- Closes the bottom of an upright oil mist filter can, holds caught oil, and helps carry the can on its inlet pipe.
- Datum: pipe axis and the shell's bottom edge.
- Inlet pipe: 114.3 mm outside, passes through on the axis.
- Shell: 416 mm bore, 2 mm wall.
- Drain boss: enters from below, 178 mm off the axis. Its 17.6 mm spigot reaches 5 mm above its 22 mm shoulder. No step may hold oil back.
- A second plate, 62 mm up, also ties shell to pipe.
- Loads: 50 kPa gauge, or 6.3 kN on the ring between pipe and shell. 1 g sideways brings about 120 N m, shared with the second plate. The can must not rock easily.
- Oil, water vapour, 5 to 80 °C; every joint gas-tight.
- Each can also needs a ring of 5 mm S355, 470 mm outside and 420.4 mm bore. The disc from its middle is scrap.
- 300 a year.

The scrap disc from the 470 mm ring settles material and thickness: the floor is laser cut from it, in 5 mm S355. At 415.6 mm across it leaves 2.4 mm all round for the two cuts, and costs no extra plate.

That diameter also gives 0.2 mm of play all round in the 416 mm shell, enough to drop in and still close with a gas-tight weld. The 114.7 mm centre hole has the same play on the pipe, and the 18 mm drain hole on the boss's spigot.

At 5 mm the plate is as thick as the spigot is long, so the spigot ends level with the top face and oil runs in without a step. Thickness also counts against rocking, because bending stiffness goes with its cube: 4 mm would be about half as stiff (0.8³ = 0.51).

The floor is flat, with no bends or ribs. It weighs 4.9 kg.

The part in build123d (millimetres):

```python
"""Floor."""

from build123d import *

SHELL_D = 420
SHEET_T = 2
PLATE_T = 5
FIT_UP = 0.4  # play on the diameter of welded joints; the kerf offset is set to suit each lot of pipes and shells
PIPE_D = 114.3
BOSS_HOLE = 18
DRAIN_R = 178
SHELL_BORE = SHELL_D - 2 * SHEET_T
FLOOR_D = SHELL_BORE - FIT_UP
PIPE_HOLE = PIPE_D + FIT_UP
DRAIN_PORT = BOSS_HOLE, [Location((0, DRAIN_R))]
outside = FLOOR_D
bore = PIPE_HOLE
height = PLATE_T
holes = DRAIN_PORT

with BuildPart() as part:
    with BuildSketch():
        Circle(outside / 2)
        Circle(bore / 2, mode=Mode.SUBTRACT)
        if holes:
            diameter, places = holes
            with Locations(*places):
                Circle(diameter / 2, mode=Mode.SUBTRACT)
    extrude(amount=height)

result = part.part
```
